On top of a robot's base drive, this part carries two upright cheeks that hold the shoulder. Its datum is the drive's output face: a 24 mm pilot bore, with six M4 threads every 60° from the x axis and two 4 mm dowels at 90° and 210°, all at 17.5 mm radius. The cheeks, 6 mm thick, stand 70 mm apart across y and take M4 × 14 screws at x = ±9 and ±25 and 4 mm dowels at x = ±37, all 10 mm up. The arm's cover swings down to 17 mm between them. Two 15 mm rubber buffers with M4 studs stand at x = ±54.5, and a 5 mm stop pin at 35 mm radius and 240° reaches 2.5 mm below the face. The drive peaks at 92 Nm, which the pin must also withstand, and the arm tips it about y with 180 Nm. 100 a year.

The cheeks need sideways threads 10 mm up, while the arm's cover leaves only 17 mm. So the yoke is a 6 mm disc with two low ribs, 9 mm wide and 14 mm high overall, milled in one piece from 6061-T6. That leaves 3 mm under the cover, and the cheek screws engage 14 − 6 = 8 mm.

The disc is 124 mm across, just enough to support the buffers to their outer edge.

At 92 Nm the stop pin takes 92/0.035 = 2.6 kN. In the disc alone it would press with 2,630/(5 × 6) = 88 MPa. Its hole therefore runs up through a rib, and over 13.4 mm the average pressure falls to 39 MPa. Running along x, the ribs also stiffen the disc against tipping.

A 2 mm spigot centres the yoke on the drive. Two pockets between the ribs, with a 2.5 mm floor, take out weight away from the screws.

The model, in CadQuery:

```python
"""Yoke."""

import math
import cadquery as cq

CLEAR = {3: 3.4, 4: 4.5, 5: 5.5, 6: 6.6}
LEAD_IN = 0.4
SLIP = 0.04
PIN_GRIP = 0.02  # the hole that holds an m6 pin is reamed this much under size
PIN_ROOM = 0.03  # the holes that slip over a set of such pins are reamed this much over size
MOUNT_ANGLES = range(0, 360, 60)
KEY_ANGLES = (90, 210)
OUTPUT_RADIUS = 17.5
PILOT = 24
PILOT_LENGTH = 2
KEY = 4
KEY_HOLE = KEY + PIN_ROOM

STOP_ANGLE = 330
BASE_STOP_PIN = (5, 35)  # diameter, radius; it runs through the yoke's rib
YOKE, YOKE_THICKNESS, YOKE_RIB, YOKE_RIB_HEIGHT, YOKE_WIDTH = 124, 6, 9, 8, 84
YOKE_WEB, YOKE_POCKETS = 2.5, (26, 45, 21)  # pockets under the arm's root: from and to in radius, half width
BUFFER_AT = 54.5
ROOT_WIDTH = 68
YOKE_GAP = ROOT_WIDTH + 2
CHEEK_SCREWS = (-25, -9, 9, 25)
CHEEK_DOWELS = (-37, 37)


def polar(radius, angle):
    return radius * math.cos(math.radians(angle)), radius * math.sin(math.radians(angle))


def ring(radius, angles):
    return [polar(radius, a) for a in angles]


def holes(points, d, depth):
    """Round holes up from the yoke's underside."""
    return cq.Workplane("XY").pushPoints(points).circle(d / 2).extrude(depth)


def cheek_holes(xs, d):
    """Round holes across both ribs."""
    points = [(x, CHEEK_SCREW_HEIGHT) for x in xs]
    return cq.Workplane("XZ").pushPoints(points).circle(d / 2).extrude(YOKE_GAP / 2, both=True)


OUTPUT_SCREWS, OUTPUT_KEYS = ring(OUTPUT_RADIUS, MOUNT_ANGLES), ring(OUTPUT_RADIUS, KEY_ANGLES)
CHEEK_SCREW_HEIGHT = YOKE_THICKNESS + YOKE_RIB_HEIGHT / 2
YOKE_PIN, BUFFERS = polar(BASE_STOP_PIN[1], STOP_ANGLE - 90), ring(BUFFER_AT, (0, 180))

disc = cq.Workplane("XY").circle(YOKE / 2).extrude(YOKE_THICKNESS)

ribs = (
    cq.Workplane("XY", origin=(0, 0, YOKE_THICKNESS))
    .rarray(1, YOKE_GAP - YOKE_RIB, 1, 2)
    .rect(YOKE_WIDTH, YOKE_RIB)
    .extrude(YOKE_RIB_HEIGHT)
    .edges("|Z")
    .fillet(2)
)

inner, outer, half = YOKE_POCKETS
inner_x, outer_x = math.sqrt(inner**2 - half**2), math.sqrt(outer**2 - half**2)
pocket = (
    cq.Workplane("XY", origin=(0, 0, YOKE_WEB))
    .moveTo(inner_x, -half)
    .lineTo(outer_x, -half)
    .threePointArc((outer, 0), (outer_x, half))
    .lineTo(inner_x, half)
    .threePointArc((inner, 0), (inner_x, -half))
    .close()
    .extrude(YOKE_THICKNESS)
    .edges("|Z")
    .fillet(5)
)

# a centring spigot
pilot = (
    cq.Workplane("XY")
    .circle((PILOT - SLIP) / 2)
    .extrude(-PILOT_LENGTH)
    .faces("<Z")
    .chamfer(LEAD_IN)
)

result = (
    disc.union(ribs)
    .cut(pocket)
    .cut(pocket.mirror("YZ"))
    .union(pilot)
    .cut(holes(OUTPUT_SCREWS, CLEAR[4], YOKE_THICKNESS))
    .cut(holes(OUTPUT_KEYS, KEY_HOLE, YOKE_THICKNESS))
    .cut(cheek_holes(CHEEK_SCREWS, 4))
    .cut(cheek_holes(CHEEK_DOWELS, KEY - PIN_GRIP))
    .cut(holes([YOKE_PIN], BASE_STOP_PIN[0] - PIN_GRIP, YOKE_THICKNESS + YOKE_RIB_HEIGHT))
    .cut(holes(BUFFERS, 4, YOKE_THICKNESS))
)
```
